- Clamps a gear motor to the wall of a pool robot's motor box, from the wet side. It is the only thing undone to remove the motor.
- Datum: the wall's outer face. The wall is glass-filled plastic with a hexagonal hole 24.2 mm across flats.
- A brass nose with an M20 × 1 thread stands out of the hole by 3.5 mm on a 5 mm wall and 4.5 mm on a 4 mm wall.
- A shaft with fixed driving lugs, 14.4 mm over their ends and 6 mm thick, runs through the nose. The lugs start 8 mm out from the wall, and the part must pass over them.
- Service spanner: 44.45 mm across flats; torque 8 N·m.
- Chlorinated water, 35 °C.
- Needed: 50,000 a year.

Brass suits this job: it doesn't rust in the pool, and it is the metal of the nose, so the two form no galvanic pair. The flat hexagon is cold formed and pierced at this volume, with little scrap, then bored and threaded.

The spanner fixes 44.45 mm across flats. That width also helps the plastic wall, since the nut reaches well past the hole's corners at 28 mm. With 8 N·m the clamp force is about 2 kN, or roughly 2 MPa under the nut.

A thickness of 3.5 mm ends flush with the nose on the thickest wall. With about 3 mm of full thread engaged, the thread shears with only about 12 MPa. The M20 × 1 bore passes the lugs, which need 15.6 mm across their corners. In the outer face the thread ends in a 30° countersink to 21.3 mm. The outer face is flat to 42 mm and falls away by 0.5 mm toward the corners, which the forming leaves blunt.

The model, in CadQuery:

```python
"""Bulkhead nut. z = 0 is its outer face, and z = NUT_T lies on the wall. Its thread passes over the shaft's driving lugs."""

import math
import cadquery as cq


def slope(angle):
    return math.tan(math.radians(angle))


NOSE_D = 20
NUT_AF, NUT_T, NUT_CORNER_D, NUT_SINK_D, NUT_SINK = 44.45, 3.5, 51, 21.3, 30
NUT_FACE_D, NUT_CROWN = 42, 0.5  # the face falls away toward the corners


def section(*points):
    """Half section (radius, z) of a round piece, to be revolved about z."""
    return cq.Workplane("XZ").polyline(points).close()


thread, sink, corner = NOSE_D / 2, NUT_SINK_D / 2, NUT_CORNER_D / 2
turned = section(
    (thread, (sink - thread) * slope(NUT_SINK)),
    (sink, 0),
    (NUT_FACE_D / 2, 0),
    (corner, NUT_CROWN),
    (corner, NUT_T),
    (thread, NUT_T),
).revolve(360, (0, 0, 0), (0, 1, 0))

nut = (
    cq.Workplane("XY")
    .polygon(6, NUT_AF / math.cos(math.radians(30)))
    .extrude(NUT_T)
    .intersect(turned)
)

result = nut
```
